The toy's soft figure has two crab-like claws that dangle for the cat to catch. Each claw is two layers sewn together, with the end of a cord between them; design the layer. One toy takes four, so we need 200,000 a year.

The cord is a 2.2 mm polyester braid. Its end is pressed flat to about 2 x 1.2 mm and reaches some 4 mm into the top of the claw. From there the claw hangs free and swings.

The whole figure, with head, claws and cords, may weigh only 2 g or so, since it sits on a long thin wand. A claw should be 40 to 45 mm long and read as a claw from a metre away, from either side. Cats will bite it and may pull with 30 N. There must be nothing hard or sharp.

Felt is light and soft, and its cut edge does not fray, so the layer needs no hem. I take 1.5 mm felt and die-cut it, which suits 200,000 flat pieces a year and needs only a simple knife.

The outline is 43 mm long. It starts rounded at the cord, is about 16 mm wide along the arm, swells at the knuckles and ends in two tips. A notch between the tips runs up to 34 mm from the top, with a small tooth on each side, and makes the shape read as an open claw.

The outline is the same left and right. One knife therefore cuts both layers, and a piece turned over still matches its partner.

The seam runs 1.5 mm inside the edge, with stitches every 2.5 mm or so. It goes round the whole claw and crosses the cord at the top. Both layers share a cat's pull, 15 N each.

The edge seam alone would hold the cord too weakly. The cord is 2 mm wide and the needle holes are 2.5 mm apart, so at most one goes through it, 1.5 mm from the felt's edge. There 15 N would bear on 2 x 1.5 x 1.5 = 4.5 mm² of felt in each layer, or 3.3 MPa, which is too much to ask of soft felt, and a cat could swallow a claw that comes off. So a row of four stitches runs down the cord's middle through both layers, with five needle holes through the cord, 2.5 to 12.5 mm from the top. Shared evenly, the pull puts 30 / 5 = 6 N on each. To tear out, the row would have to shear 2 x 12.5 x 1.5 = 37.5 mm² of felt in each layer, where 15 N makes only 0.4 MPa. The row is sewn down and back, which locks its thread.

The row needs a longer cord. I ask the cord's designer for a flat end that reaches 15 mm into the claw, not 4 mm, so that 2.5 mm of braid is left beyond the last hole. That adds about 0.03 g to each claw's cord. The cord's other end must hold as well, or the claw comes off with its cord, so I ask the designer of the figure's head to secure it there against the same 30 N.

The model, in FreeCAD:

```python
"""Claw panel."""

import math

import FreeCAD as App
import Part
from FreeCAD import Vector

FELT_T = 1.5
STITCH_INSET, STITCH_PITCH, STITCH_L, STITCH_W, STITCH_DEPTH = 1.5, 2.5, 1.8, 0.5, 0.15
CLAW_BACK = ((0, 0), (6.8, -6.3), (7.9, -17), (7.8, -28))  # half of it, from the cord to the wrist
CLAW_JAW = ((9.2, -36), (4.9, -43), (1.9, -39.8))  # knuckle, tip, tooth
CLAW_NOTCH = ((3.3, -36.5), (0, -34))
CORD_HOLES = 5  # needle holes through the cord, whose flat end reaches 15 mm into the claw


def stitch(x, y, angle):
    """The groove that one stitch draws into the outer face."""
    h, r = (STITCH_L - STITCH_W) / 2, STITCH_W / 2
    slot = Part.Wire([
        Part.LineSegment(Vector(-h, -r, 0), Vector(h, -r, 0)).toShape(),
        Part.Arc(Vector(h, -r, 0), Vector(h + r, 0, 0), Vector(h, r, 0)).toShape(),
        Part.LineSegment(Vector(h, r, 0), Vector(-h, r, 0)).toShape(),
        Part.Arc(Vector(-h, r, 0), Vector(-h - r, 0, 0), Vector(-h, -r, 0)).toShape(),
    ])
    groove = Part.Face(slot).extrude(Vector(0, 0, STITCH_DEPTH))
    groove.Placement = App.Placement(
        Vector(x, y, FELT_T - STITCH_DEPTH), App.Rotation(Vector(0, 0, 1), angle)
    )
    return groove


def stitched(outline):
    """A felt panel as sewn: the stitches of its seam draw its outer face in."""
    seam = outline.makeOffset2D(-STITCH_INSET).Wires[0]
    count = round(seam.Length / STITCH_PITCH)
    places = [(k + 0.5) / count * seam.Length for k in range(count)]
    stitches = []
    start = 0
    for edge in seam.OrderedEdges:
        end = start + edge.Length
        for at in places:
            if start <= at < end:
                along = end - at if edge.Orientation == "Reversed" else at - start
                u = edge.getParameterByLength(along)
                p, t = edge.valueAt(u), edge.tangentAt(u)
                # the halves of the panel are alike: each stitch goes to the opposite one
                stitches.append(stitch(-p.x, p.y, -math.degrees(math.atan2(t.y, t.x))))
        start = end
    panel = Part.Face(outline).extrude(Vector(0, 0, FELT_T))
    return panel.cut(stitches)


back = Part.BSplineCurve()
back.interpolate(
    Points=[Vector(x, y, 0) for x, y in CLAW_BACK + CLAW_JAW[:2]],
    InitialTangent=Vector(1, 0, 0),
    FinalTangent=Vector(-1, -0.8, 0),
)
# both halves of the back are one smooth curve, from tip to tip
back.join(back.toShape().mirror(Vector(0, 0, 0), Vector(1, 0, 0)).Edges[0].Curve)

tip, tooth, hollow, notch = [Vector(x, y, 0) for x, y in CLAW_JAW[1:] + CLAW_NOTCH]
jaw = Part.LineSegment(tip, tooth).toShape()
mouth = Part.Arc(tooth, hollow, notch).toShape()
outline = Part.Wire([
    back.toShape(),
    jaw,
    mouth,
    mouth.mirror(Vector(0, 0, 0), Vector(1, 0, 0)).Edges[0],
    jaw.mirror(Vector(0, 0, 0), Vector(1, 0, 0)).Edges[0],
])

claw = stitched(outline)
# a row of stitches down the middle holds the cord
claw = claw.cut([stitch(0, -(k + 0.5) * STITCH_PITCH, 90) for k in range(1, CORD_HOLES)])

result = claw
Part.show(result)
```
